We need a hand control for the potentiometers of a guitar floor pedal. Each pedal has three, so 30,000 a year. The player turns it through 300 degrees and must read its setting from standing height; shoes will knock it.

Heights are from the pedal's top plate. The shaft is 6 mm across, with 18 splines 0.3 mm deep from 5.2 mm up to its end at 12.2 mm. A 1 mm slot splits the splined part, so it can spring. Round the shaft, an M7 bush ends at 4.2 mm, and its nut, 10 mm across flats, ends at 2.5 mm.

The nearest neighbouring shaft is 22.4 mm away and carries the same control, so nothing may reach 11.2 mm from the axis. Stay below 17 mm, under the foot switch's cap at rest. Repairers must be able to take it off without special tools.

A pointer reads better from above than a round knob, so I make a fin 8.4 mm wide on a 14.5 mm skirt. Its nose reaches 10 mm from the axis and its tail 9.1 mm, so two neighbours clear by 2.4 mm even nose to nose. A groove 0.7 mm wide marks the top.

It is injection moulded in ABS, and the two mould halves draw straight apart. The fin has 1.5 degrees of draft. Nose and tail are cored, with 1.5 mm walls round the tail's core, to limit sink marks on the glossy sides.

The splined bore starts at 6.8 mm as a lead-in, then narrows from 6.0 to 5.9 mm, so the split shaft springs up to 0.1 mm and grips. It pulls off by hand. The bore ends 9 mm up and stops on the shaft's end, which holds the skirt 0.7 mm above the nut. A recess 12 mm wide and 2.5 mm deep clears the bush.

The model, in CadQuery:

```python
"""Knob. Here z = 0 is the skirt's lower rim, 3.2 mm above the pedal's top plate."""

import math

import cadquery as cq

DRAFT = 1.5
LIP_DRAFT = 5
KNOB_H, KNOB_TAIL, KNOB_EDGE = 12.2, 9.1, 0.6
SKIRT_D, SKIRT_H, SKIRT_CONE = 14.5, 3.3, 32
NOSE = [(0, -6.8, -10), (3, -5.6, -8.4), (6, -4, -7.1), (9, -2.1, -5.8), (11, -0.8, -4.6), (KNOB_H, 0, -3)]  # z, x of the cheek's start, x of the ridge
KNOB_FIN, KNOB_BORE, KNOB_WALL = 8.4, 9, 1.5
NOSE_CORE, SKIRT_CORE, INDEX = (1.4, 0.8, 4.5), (12, 2.5), (0.7, 0.3)
KNOB_SEAT = [(SKIRT_CORE[1], 6.8), (3.2, 6), (KNOB_BORE, 5.9)]  # z, diameter: a lead-in, then up to 0.1 tight on the split 6 mm shaft
SHAFT_D = 6
SPLINES = 18
SPLINE_DEEP = 0.3


def splines(d):
    """Section of the 18-tooth knurled 6 mm control shaft."""
    points = []
    for k in range(2 * SPLINES):
        r, a = d / 2 - k % 2 * SPLINE_DEEP, math.radians(k * 180 / SPLINES)
        points.append((r * math.cos(a), r * math.sin(a)))
    return points


wide = KNOB_FIN / 2 + 0.2
sections = []
for z, cheek, ridge in NOSE:
    pull = (cheek + (ridge - cheek) * 4 / 3, 0)
    sections.append(
        cq.Workplane("XY", origin=(0, 0, z))
        .moveTo(cheek, wide)
        .bezier([(cheek, wide), pull, pull, (cheek, -wide)])
        .lineTo(2 * KNOB_TAIL, -wide)
        .lineTo(2 * KNOB_TAIL, wide)
        .close()
        .val()
    )
nose = cq.Workplane(obj=cq.Solid.makeLoft(sections))

# the tail is cored
hollow = (
    cq.Workplane("XY", origin=((SHAFT_D / 2 + KNOB_TAIL) / 2, 0, 0))
    .sketch()
    .rect(KNOB_TAIL - SHAFT_D / 2 - 2 * KNOB_WALL, KNOB_FIN - 2 * KNOB_WALL)
    .vertices()
    .fillet(1)
    .finalize()
    .extrude(KNOB_H - KNOB_WALL, taper=DRAFT)
    .faces(">Z")
    .edges()
    .fillet(KNOB_EDGE)
)

rim = SKIRT_D / 2 - SKIRT_H * math.tan(math.radians(DRAFT))
skirt = (
    cq.Workplane("XZ")
    .polyline([(0, 0), (SKIRT_D / 2, 0), (rim, SKIRT_H), (0, SKIRT_H + rim * math.tan(math.radians(SKIRT_CONE)))])
    .close()
    .revolve(360, (0, 0, 0), (0, 1, 0))
    .edges("%CIRCLE")
    .edges(">Z")
    .fillet(KNOB_EDGE)
)

# the skirt is hollow and clears the bush
recess = (
    cq.Workplane("XY")
    .circle(SKIRT_CORE[0] / 2)
    .extrude(SKIRT_CORE[1], taper=LIP_DRAFT)
    .faces(">Z")
    .edges()
    .fillet(KNOB_EDGE)
)

seat = cq.Solid.makeLoft(
    [cq.Workplane("XY", origin=(0, 0, z)).polyline(splines(d)).close().val() for z, d in KNOB_SEAT],
    True,
)

# the nose is cored
nose_core = cq.Solid.makeCone(*NOSE_CORE, pnt=cq.Vector(-SHAFT_D / 2 - KNOB_WALL - NOSE_CORE[0], 0, 0))

# index line
index = cq.Workplane("XY", origin=(0, 0, KNOB_H)).box(KNOB_TAIL, INDEX[0], 2 * INDEX[1])

knob = (
    cq.Workplane("XY", origin=(-KNOB_TAIL / 2, 0, 0))
    .sketch()
    .rect(3 * KNOB_TAIL, KNOB_FIN)
    .vertices()
    .fillet(2 * KNOB_EDGE)
    .finalize()
    .extrude(KNOB_H, taper=DRAFT)
    .faces(">Z")
    .edges()
    .fillet(KNOB_EDGE)
    .intersect(nose)
    .union(skirt)
    .cut(recess)
    .cut(cq.Workplane(obj=seat))
    .cut(cq.Workplane(obj=nose_core))
    .cut(hollow)
    .cut(index)
)

result = knob
```
